Design the straight member between shoulder and elbow of a palletizing robot.

- The two joint axes are parallel and 945 apart.
- Each end stands in a cast socket of Ø120.4 and is bonded there with epoxy, which cures in a jig that sets the two axes. The shoulder's socket is 58 deep, with its mouth 166 from the axis; the elbow's is 44 deep, its mouth 120 from the axis.
- Four countersunk M8 screws come in through each socket, 22 from its mouth, at 70, 110, 250 and 290° from the joint's axis.
- Six cables and air tubes, the thickest Ø10, run inside.
- 30 kg hangs up to 1855 from the shoulder's axis. This member's own bending may lower it by 2 mm.
- The shoulder's drive can put 2200 N m on it.
- Low weight matters, as the shoulder lifts it.
- 150 a year.

Both sockets are round and of one size, so a plain drawn tube of Ø120 does the job: sawn, then drilled and tapped in a jig. From socket floor to socket floor it is 945 - 108 - 76 = 761. A tube of that length would leave no play for the saw cut, and any longer it would keep the axes from their 945 in the bonding jig. So the tube is 760 ± 0.5 long: it stands on the floor of the shoulder's socket and ends 0.5 to 1.5 short of the elbow's.

The wall is 8 mm of 6061-T6. Strength is no issue: 2200 N m / 74 cm³ = 30 N/mm². Stiffness comes closer. 30 kg puts about 400 N m on average on the free 659 mm, which turns the elbow end by 0.85 mrad and lowers the load by 1.2 mm.

A steel tube of equal weight would have a wall of 2.6 mm and bend a little less, but an M8 thread would find only two turns in it. The 8 mm wall takes the thread directly, so no nuts are needed inside, where the cables run.

The threads lie 36 from the shoulder end and 21 from the elbow end, since the sockets differ in depth and the play lies at the elbow. The drilling jig locates the tube by its shoulder end, so that the elbow's threads lie 739 from there, however the saw cut falls.

The part in OpenSCAD (millimetres):

```openscad
// Upper arm tube. Its shoulder end lies on z = 0, 108 from the shoulder's axis; x runs parallel to that axis.

$fn = 192;

UPPER_ARM = 945;
SHOULDER_COLLAR = [172, 166, 58];
ELBOW_COLLAR = [142, 120, 44];
UPPER_TUBE = [120, 8];
END_PLAY = 1;  // between the tube's elbow end and its socket's floor, for the saw cut's 0.5 either way
TUBE_SCREW_ANGLES = [70, 110, 250, 290];  // from the joint's axis
TUBE_SCREW_IN = 22;  // from the socket's mouth
TUBE_SCREW = 8;
eps = 1;

UPPER_START = SHOULDER_COLLAR[1] - SHOULDER_COLLAR[2];
UPPER_LENGTH = UPPER_ARM - UPPER_START - ELBOW_COLLAR[1] + ELBOW_COLLAR[2] - END_PLAY;
UPPER_HOLES = [SHOULDER_COLLAR[2] - TUBE_SCREW_IN,
               UPPER_LENGTH + END_PLAY - ELBOW_COLLAR[2] + TUBE_SCREW_IN];

module ring(inside, outside, length) {
    linear_extrude(length)
        difference() {
            circle(d = outside);
            circle(d = inside);
        }
}

// Holes of diameter d through the wall of a tube, square to its axis.
module radial(tube, d, angles) {
    for (a = angles)
        rotate([0, 0, a])
            translate([tube[0] / 2 - tube[1] - eps, 0, 0])
                rotate([0, 90, 0])
                    cylinder(d = d, h = tube[1] + 2 * eps);
}

difference() {
    ring(UPPER_TUBE[0] - 2 * UPPER_TUBE[1], UPPER_TUBE[0], UPPER_LENGTH);
    for (z = UPPER_HOLES)
        translate([0, 0, z])
            radial(UPPER_TUBE, TUBE_SCREW, TUBE_SCREW_ANGLES);
}
```
